- Sets the height of impellers on a pump shaft. The same piece serves in two places, and both leave an 8 mm gap.
- Shaft: 9.97 mm stem.
- First place: between a bearing ring of 13.93 mm diameter and an impeller's back plate. Coolant enters the impeller round the spacer, through an eye of 28.8 mm bore.
- Second place: between the last impeller and a shoulder where the shaft grows to 12 mm. Here the spacer turns in a fixed plate's 15.5 mm hole.
- Load: an M8 nut, tightened to 6 N m, clamps the whole row against the shoulder. Uneven end faces would bend the shaft.
- It turns at 3,420 rpm in emulsion at 5 to 60 °C.
- 16,000 a year.

The spacer passes the nut's clamping force on squarely and keeps 8 mm between its neighbours. It is parted on the lathe from 304 tube, which needs no protection in coolant. Square ends and an exact length matter most.

- **Bore:** 10.1 mm slides over the 9.97 mm stem.
- **Outside:** 14 mm carries on the line of the bearing ring and leaves 7.4 mm a side open in the impeller's eye. In the fixed plate's hole it runs with 0.75 mm a side.
- **Edges:** 0.3 mm chamfers outside take off the sharp corners. Parting leaves its burr at the bore, where the tool breaks through. With a sharp edge there, a burr could jam on the stem, with only 0.065 mm a side, or keep an end from seating squarely. So both bore edges have a 0.2 mm chamfer, cut at the parted end after parting. It also clears a radius of up to 0.2 mm in the corner of the shaft's shoulder.
- **Strength:** the nut pulls with 6 / (0.2 × 0.008) = 3,750 N. The smallest contact is the shaft's shoulder, from 10.5 mm at the bore's chamfer to 12 mm, or 26.5 mm². That gives 3,750 / 26.5 = 142 MPa, below 304's yield strength of about 205 MPa.

The part in OpenSCAD (millimetres):

```openscad
// Short spacer.

$fn = 96;

PITCH = 21;
PLATE_T = 1;
JOURNAL_L = 12;
SPACER_D = 14;
SPACER_BORE = 10.1;
SPACER_EDGE = 0.3;
SPACER_LEAD = 0.2;  // at the bore, takes off the parting burr
LONG_SPACER = PITCH - PLATE_T;
SHORT_SPACER = LONG_SPACER - JOURNAL_L;
bore = SPACER_BORE;
outside = SPACER_D;
height = SHORT_SPACER;
edge = SPACER_EDGE;
lead = SPACER_LEAD;

rotate_extrude()
    polygon([
        [bore / 2 + lead, 0],
        [outside / 2 - edge, 0],
        [outside / 2, edge],
        [outside / 2, height - edge],
        [outside / 2 - edge, height],
        [bore / 2 + lead, height],
        [bore / 2, height - lead],
        [bore / 2, lead]
    ]);
```
